- Stiffens the corner where a spraying drone's lengthwise rail meets its front cross beam. There are two rails, with two of these pieces on each.
- Datum: the beam's top rear edge. The beam is a 60 mm square box in 6061 with 4 mm walls; its rear face is vertical.
- The rail is a 40 mm wide, 25 mm high box in 6061, also with 4 mm walls. It butts on the beam's rear face with its top 29.1 mm below the datum, and falls 10° toward the tail.
- Load: a rotor at full lift bends each rail joint with 182 N m, pressing the upper side together.
- Outdoors, wet with farm chemicals, constant vibration.
- 1,600 a year.

The rail's top meets the beam at mid-height of a 4 mm wall, which would flex under 182 N m. The gusset carries the moment's compressive force up to the beam's top wall. Between the centres of the walls that take the force, the working depth grows from the rail's 21 mm to about 50 mm, so the force is 182 / 0.050 = 3.6 kN, or 1.8 kN for each of two gussets.

It is a laser-cut triangle of 4 mm 6061-T6, which welds to both boxes. Its thickness equals the rail's side wall, so it can stand directly over that wall. It is 29.1 mm high at the beam and runs 40 mm along the rail, with its lower edge cut to the 10° fall. Along the slope the force is about 2.4 kN; across a throat of 19 x 4 mm that is 32 MPa. Both tips end in 3 mm flats, because a sharp point would burn away in welding.

The inner corner is cut off, 6 mm along each edge. A sharp corner would land on the weld between the rail's top and the beam, so the gusset would either ride on the bead or interrupt it. The cut clears a flat bead with 4 mm legs by 1.3 mm. It costs some throat: with the sharp corner that would be 24 mm, and the stress 25 MPa.

The part in build123d (millimetres):

```python
"""Gusset. Leads the rail's bending moment into the front beam's top wall"""

import math
from build123d import *

FRONT_ROOT = (175, -215, 538)
REAR_ROOT = (253, 286, 400)
BEAM = 60
GUSSET_T = 4
GUSSET_L = 40
GUSSET_CUT = 6  # off the inner corner, along each edge, to clear the weld between rail and beam
DECK_SLOPE = 10  # the rails fall toward the tail
RAIL_H = 25
RAIL_Z = (BEAM + RAIL_H) / 2  # above the rear beam's axis
BEAM_BACK = FRONT_ROOT[1] + BEAM / 2
BEAM_TOP = FRONT_ROOT[2] + BEAM / 2


def rad(degrees):
    return math.radians(degrees)


def rail_z(y):
    """Height of the rails' centre line."""
    return REAR_ROOT[2] + RAIL_Z / math.cos(rad(DECK_SLOPE)) + (REAR_ROOT[1] - y) * math.tan(rad(DECK_SLOPE))


def outline(corners):
    """A face through corners (x, y) or (x, y, radius)."""
    points, ends = [Vector(c[0], c[1]) for c in corners], []
    for k, (p, c) in enumerate(zip(points, corners)):
        r = c[2] if len(c) > 2 else 0
        a, b = (points[k - 1] - p).normalized(), (points[(k + 1) % len(points)] - p).normalized()
        half = rad(a.get_angle(b)) / 2
        ends.append((p + a * (r / math.tan(half)), p + (a + b).normalized() * (r / math.sin(half) - r), p + b * (r / math.tan(half))) if r else (p, None, p))
    edges = []
    for (start, middle, end), following in zip(ends, ends[1:] + ends[:1]):
        if middle is not None:
            edges.append(Edge.make_three_point_arc(start, middle, end))
        if (following[0] - end).length > 1e-6:
            edges.append(Edge.make_line(end, following[0]))
    face = Face(Wire(edges))
    return face if face.normal_at().Z > 0 else -face


rise, fall = BEAM_TOP - rail_z(BEAM_BACK) - RAIL_H / 2 / math.cos(rad(DECK_SLOPE)), GUSSET_L * math.tan(rad(DECK_SLOPE))
with BuildPart() as gusset:
    with BuildSketch():
        add(outline([(0, GUSSET_CUT - rise), (GUSSET_CUT * math.cos(rad(DECK_SLOPE)), -rise - GUSSET_CUT * math.sin(rad(DECK_SLOPE))), (GUSSET_L, -rise - fall), (GUSSET_L, 3 - rise - fall), (3, 0), (0, 0)]))
    extrude(amount=GUSSET_T)

result = gusset.part
```
